Three motor leads, 11 mm thick, rise beside a round brake on top of an upright traction motor, and swing as the motor steers through ±90°, with end stops at ±95°. This part holds their cleat on the brake. From the brake's axis, the leads stand at x −28, 0 and 28, y −106 mm; the cleat is 80 × 20 mm and has two M4 screws at x ±14, y −106. The brake is 150 mm across, with three M6 screws on a 132 mm circle at 30°, 150° and 270°. Its own lead leaves upward through a 12 mm outlet, 45 mm from the axis. The place is dry and indoors. One goes on each of 200 tractors a year.

The brake's own three screws can hold the plate as well, so it needs no holes in the motor. It is a flat piece of 4 mm S235, laser cut and zinc plated, which gives the cleat's M4 screws one diameter of thread.

The body is a rounded hexagon, 150 mm across its flats like the brake, with its corners over the screws. A 110 mm opening passes the brake's lead outlet with 4 mm to spare.

The leads set the shape of the tongue. It is 42 mm wide, so its edges stay 1.5 mm clear of the outer two leads. A slot 14 mm wide, open at the end, lets the middle lead through and leaves two prongs, each with one tapped hole. Because the slot is open, that lead can be laid in from the side.

The model, in build123d:

```python
"""Lead plate. Under the brake's screws; its two prongs carry the cleat of the motor's leads."""

import math
from build123d import *

SIDES = (-1, 1)
CUT = Mode.SUBTRACT


def sin(degrees):
    return math.sin(math.radians(degrees))


def cos(degrees):
    return math.cos(math.radians(degrees))


def tan(degrees):
    return math.tan(math.radians(degrees))


def polar(radius, angle):
    return radius * cos(angle), radius * sin(angle)


def circle(diameter, count, first=0):
    return [polar(diameter / 2, first + 360 * k / count) for k in range(count)]


def grid(us, vs):
    return [(u, v) for u in us for v in vs]


def both(*values):
    return [s * v for v in values for s in SIDES]


CLEAR = {3: 3.4, 4: 4.5, 5: 5.5, 6: 6.6, 8: 9, 10: 11, 12: 13.5, 16: 17.5}  # ISO 273, medium
PHASE_Y = -106
BRAKE = (150, 58)
BRAKE_SCREWS = circle(132, 3, 30)
LEAD_PLATE_T, CLEAT, CLEAT_SCREWS = 4, (80, 20, 12), grid(both(14), [PHASE_Y])


def outline(corners):
    """A sketch through the corners; a third number rounds a corner."""
    with BuildSketch() as sketch:
        with BuildLine():
            ends = []
            for before, corner, after in zip(corners[-1:] + corners, corners, corners[1:] + corners[:1]):
                p = Vector(corner[:2])
                if len(corner) == 2 or not corner[2]:
                    ends.append((p, p))
                    continue
                a, b = (Vector(before[:2]) - p).normalized(), (Vector(after[:2]) - p).normalized()
                half = a.get_angle(b) / 2
                ends.append((p + a * corner[2] / tan(half), p + b * corner[2] / tan(half)))
                ThreePointArc(ends[-1][0], p + (a + b).normalized() * corner[2] * (1 / sin(half) - 1), ends[-1][1])
            for (_, start), (end, _) in zip(ends, ends[1:] + ends[:1]):
                Line(start, end)
        make_face()
    face = sketch.face()
    return face if face.normal_at().Z > 0 else -face


def box_corners(u0, u1, v0, v1, radius=0):
    return [(u0, v0, radius), (u1, v0, radius), (u1, v1, radius), (u0, v1, radius)]


def holes(diameter, spots):
    with Locations(*spots):
        Circle(diameter / 2, mode=CUT)


with BuildPart() as plate:
    with BuildSketch():
        add(outline([(*corner, 30) for corner in circle(BRAKE[0] / cos(30), 6, 30)]))
        add(outline(box_corners(-21, 21, PHASE_Y - CLEAT[1] / 2, 0, 3)))
        Circle(BRAKE[0] / 2 - 20, mode=CUT)
        add(outline(box_corners(-7, 7, PHASE_Y - CLEAT[1], PHASE_Y + 9, 5)), mode=CUT)
        holes(CLEAR[6], BRAKE_SCREWS)
        holes(4, CLEAT_SCREWS)
    extrude(amount=LEAD_PLATE_T)

result = plate.part
```
